This is the load surface of a hospital transport robot: 60 kg, spread evenly, and spills that mustn't run through at the joints.

Datum: its centre, x to the rear.
- A skirt below, 488 (x) by 454 outside, corner radius 25.
- Three stiffening channels across, 40 wide, at x 0 and ±186. Each has locating tabs, 20 by 1.5, at ±19.25 from its middle and y ±120.
- M6 screws into three supports, at (−186, ±205) and (186, 205). Two welded assemblies meet there. The corner at (186, −205) has no support.
- Pole sockets with 23 mm spigots at (±223, ±204).
- Nine closed M6 press-in nuts for 8.7 mm holes, pitch 100 (x) by 150, centred.
- A radio receiver: 4.2 mm holes for spacers at (131.9, 3.6) and (168.1, −3.6), and an 8 mm grommet hole at (149, −3).
- A connector bracket's tab, 20 (x) by 1.5, at (130, 159).

Hands and sleeves brush its edge. Quantity: 150 a year.

The channels leave 146 mm of sheet unsupported. An even 590 N is 0.0027 N/mm², which bends a 1.5 mm sheet held at both sides to about 13 MPa. So 1.5 mm S235 is enough for that, and welds to the parts below; a load on small feet needs a test.

One laser cut makes the outline and every opening, so all the neighbours are located from the same datum. Slots have 0.2 mm of play on the tabs and the spigot holes are 23.2 mm. Both are welded tight later, which closes them to spills. The three support holes are 7 mm for an M6 screw, because two weldments never match exactly. The corner at (186, −205) has no hole: without a support no screw would fill it, and a spill would run straight through the 7 mm opening. A pad, 32 by 32 by 3, is pinned through each support hole and welded underneath. At the fourth corner it has neither a pin nor a use, so its designer is asked to leave it out.

One milling set-up then rounds the upper edge to 1.5 mm and breaks the upper edge of the payload holes by 0.4 mm. Their lower edge stays square, since the nuts clinch into it. The plate is powder coated white with the welded deck.

CAD program (OpenSCAD, mm):

```openscad
// Deck plate. The origin is the centre of its underside, and z is up.

$fn = 96;

SHEET = 1.5;  // steel thickness
TENON = 20;  // tabs that locate channels and connector bracket for welding, ground flush
TENON_PLAY = 0.2;
TENON_Y = 120;
EDGE_R = 1.5;
EDGE_BREAK = 0.4;  // chamfer on the upper edge of the payload holes, which a hand meets
CLINCH_HOLE_M3 = 4.2;
CLINCH_HOLE_M6 = 8.7;
SIDES = [-1, 1];  // near, far
POST_X = 186;
POST_Y = 205;
POST_SEATS = [for (x = SIDES, y = SIDES) [x * POST_X, y * POST_Y]];
POSTS = [for (seat = POST_SEATS) if (seat != [POST_X, -POST_Y]) seat];  // the near rear corner has no support, and an empty hole would let spills through
DECK_L = 488;
DECK_W = 454;
DECK_R = 25;
RIBS = [for (i = [-1:1]) [i * POST_X, 0]];
RIB_W = 40;
SOCKET_X = 223;
SOCKET_Y = 204;
SOCKET_SPIGOT = 23;  // centres it in the deck plate
SOCKETS = [for (x = SIDES, y = SIDES) [x * SOCKET_X, y * SOCKET_Y]];
DECK_SCREW_HOLE = 7;  // ISO 273 coarse, for the scatter of two weldments
PAYLOAD_HOLES = [for (i = [-1:1], j = [-1:1]) [100 * i, 150 * j]];  // M6
RECEIVER_AT = [150, 0];
RECEIVER_YAW = -52;
RECEIVER_SCREWS = [[-14, -12], [14, 12]];
RECEIVER_LEAD = [-1, -3];
RECEIVER_LEAD_HOLE = 8;
COUPLER_AT = [130, 165];
PLUG_TAB_BACK = 6;
EPS = 0.01;

// Round holes of one diameter, at a list of places.
module holes(d, places) {
    for (p = places)
        translate(p) circle(d = d);
}

// Where the tabs of a channel stand, on both its sides; length is its width in x.
function end_tenons(length) =
    [for (x = SIDES, y = SIDES) [x * (length - SHEET) / 2, y * TENON_Y]];

// A rounded rectangular plate whose upper edge is rounded through its full thickness.
module blended(length, width, radius) {
    hull()
        for (x = SIDES, y = SIDES)
            translate([x * (length / 2 - radius), y * (width / 2 - radius), 0])
                rotate_extrude()
                    polygon(concat(
                        [[0, 0]],
                        [for (i = [0:12]) let (a = i * 90 / 12)
                            [radius - EDGE_R + EDGE_R * cos(a), EDGE_R * sin(a)]],
                        [[0, SHEET]]
                    ));
}

module openings() {
    holes(DECK_SCREW_HOLE, POSTS);
    holes(SOCKET_SPIGOT + TENON_PLAY, SOCKETS);
    holes(CLINCH_HOLE_M6, PAYLOAD_HOLES);
    translate(RECEIVER_AT) {
        rotate(RECEIVER_YAW) holes(CLINCH_HOLE_M3, RECEIVER_SCREWS);
        holes(RECEIVER_LEAD_HOLE, [RECEIVER_LEAD]);
    }
    for (rib = RIBS, tenon = end_tenons(RIB_W))
        translate(rib + tenon)
            square([SHEET + TENON_PLAY, TENON + TENON_PLAY], center = true);
    translate(COUPLER_AT - [0, PLUG_TAB_BACK])
        square([TENON + TENON_PLAY, SHEET + TENON_PLAY], center = true);
}

difference() {
    blended(DECK_L, DECK_W, DECK_R);
    translate([0, 0, -EPS])
        linear_extrude(height = SHEET + 2 * EPS)
            openings();
    // the upper edge is broken; the nuts clinch into the square lower one
    for (p = PAYLOAD_HOLES)
        translate([p[0], p[1], SHEET - EDGE_BREAK - EPS])
            cylinder(
                h = EDGE_BREAK + 2 * EPS,
                r1 = CLINCH_HOLE_M6 / 2 - EPS,
                r2 = CLINCH_HOLE_M6 / 2 + EDGE_BREAK + EPS
            );
}
```
